Design the fixed axle of a hub motor in a delivery robot's wheel; 6,000 are needed a year. Positions run along the axis from the wheel's middle, positive away from the robot. Two 17 × 35 × 10 mm bearings sit at −27 to −17 and 15 to 25, and a stator with a 20 mm keyed bore at −4 to 14.5. The inner end is clamped by a saddle from −69 to −37 against a flat plate 6.5 mm ahead of the axis, which ends at −31.5. Three 2.4 mm phase wires and a 3 mm sensor cable must get from the inner end to the space between inner bearing and stator. They leave the shaft through two silicone sleeves, 6.5 mm inside, 8 mm outside and 8 mm long. The wheel carries 156 N, with up to 110 N sideways at the tread, 82.5 mm below the axis, and the motor's peak torque is 13 N m. The outer bearing arrives already fitted in the magnet rotor, which pulls hard toward the stator.

The bending moment at the clamp's edge is 156 × 37 + 110 × 82.5 = 14.8 N m. A 16.9 mm shaft with a 9 mm bore and the flat has a section modulus of about 426 mm³, so it sees 35 MPa. C45 turned from bar has ample reserve, and the bore has room for the leads.

The bore stops at −5, short of the keyway. An 8 mm cross hole at −9, through the 22 mm collar, lets the phases out on one side and the sensor cable on the other.

The clamped end is slightly under 17 mm, so the inner bearing passes over it to a firm journal against the collar. The outer journal is a sliding fit, because its bearing comes on with the rotor. An M6 thread in the tip takes a guide rod that keeps the magnets central meanwhile.

The flat is 38.5 mm long and carries the torque into the clamp. A 6 mm keyway takes it from the stator: 13 N m at 10 mm radius is 1,300 N on the key.

CAD program (FreeCAD, mm):

```python
"""Motor shaft. Hollow for the leads, with a flat for the clamp and a keyway for the stator.

z runs from the wheel's middle, away from the robot. +y, here named AFT, points ahead once the shaft is in the robot.
"""

import math
import FreeCAD as App
import Part
from FreeCAD import Vector

AFT = Vector(0, 1, 0)
TRACK = 400
BEARING = (17, 35, 10)
BEARING_Z = (-27, 15)
END_FLOAT = 0.15
JOURNAL_D = BEARING[0] + 0.01
CLAMP_D = BEARING[0] - 0.1
STATOR_PRESS = 0.04
SLIDE_D = BEARING[0] - 0.015
GUIDE_THREAD = (6, 10)
SHAFT_END, SHAFT_BORE, SHAFT_FLAT, COLLAR_D, STATOR_SEAT, STATOR_HUB, LEAD_Z, LEAD_D = -70, 9, 6.5, 22, 20, (-4, 14.5), -9, 8
KEY = (6, 14, 3.5)  # DIN 6885 A 6 x 6 x 14, depth in the shaft
FORK_GAP = 45
FORK_LUG = 5
LINK_X = 141


def tan(degrees):
    return math.tan(math.radians(degrees))


FORK_HALF = FORK_GAP / 2 + FORK_LUG
BORE_END = LEAD_Z + LEAD_D / 2
FLAT_END = LINK_X + FORK_HALF - TRACK / 2
SHAFT_TIP = BEARING_Z[1] + BEARING[2] - 0.5
KEY_Z = sum(STATOR_HUB) / 2


def shaft_profile():
    """Radius and z from the clamped end: clamp, journal, collar, stator seat, journal."""
    clamp, seat, collar, hub = CLAMP_D / 2, JOURNAL_D / 2, COLLAR_D / 2, (STATOR_SEAT + STATOR_PRESS) / 2
    start, step, shoulder = BEARING_Z[0] - 1, BEARING_Z[0] + BEARING[2], BEARING_Z[1] - END_FLOAT
    return [(clamp - 0.5, SHAFT_END), (clamp, SHAFT_END + 0.5), (clamp, start - 1), (seat, start), (seat, step), (collar, step), (collar, STATOR_HUB[0]), (hub, STATOR_HUB[0]), (hub, shoulder - 0.4), (hub - 0.4, shoulder),
            (SLIDE_D / 2, shoulder), (SLIDE_D / 2, SHAFT_TIP - 0.5), (SLIDE_D / 2 - 0.5, SHAFT_TIP)]


def key_floor():
    y, r = STATOR_SEAT / 2 - KEY[2], KEY[0] / 2
    low, high = KEY_Z - KEY[1] / 2, KEY_Z + KEY[1] / 2
    a, b = Vector(r, y, low + r), Vector(r, y, high - r)
    c, d = Vector(-r, y, high - r), Vector(-r, y, low + r)
    return Part.Face(Part.Wire([
        Part.LineSegment(a, b).toShape(),
        Part.Arc(b, Vector(0, y, high), c).toShape(),
        Part.LineSegment(c, d).toShape(),
        Part.Arc(d, Vector(0, y, low), a).toShape(),
    ]))


bore = [(0, BORE_END + SHAFT_BORE / 2 * tan(20)), (SHAFT_BORE / 2, BORE_END), (SHAFT_BORE / 2, SHAFT_END)]
points = [Vector(r, 0, z) for r, z in [*bore, *shaft_profile(), (0, SHAFT_TIP)]]
shaft = Part.Face(Part.makePolygon(points + points[:1])).revolve(Vector(0, 0, 0), Vector(0, 0, 1), 360)

shaft = shaft.cut(Part.makeBox(COLLAR_D, COLLAR_D, FLAT_END - SHAFT_END, Vector(-COLLAR_D / 2, SHAFT_FLAT, SHAFT_END)))
shaft = shaft.cut(key_floor().extrude(AFT * KEY[0]))
shaft = shaft.cut(Part.makeCylinder(LEAD_D / 2, 2 * COLLAR_D, Vector(0, -COLLAR_D, LEAD_Z), AFT))

d, deep = GUIDE_THREAD
tip, down = Vector(0, 0, SHAFT_TIP), Vector(0, 0, -1)
shaft = shaft.cut(Part.makeCylinder(d / 2, deep, tip, down))
shaft = shaft.cut(Part.makeCylinder((d - 1) / 2, deep + 3, tip, down))

result = shaft
Part.show(result)
```
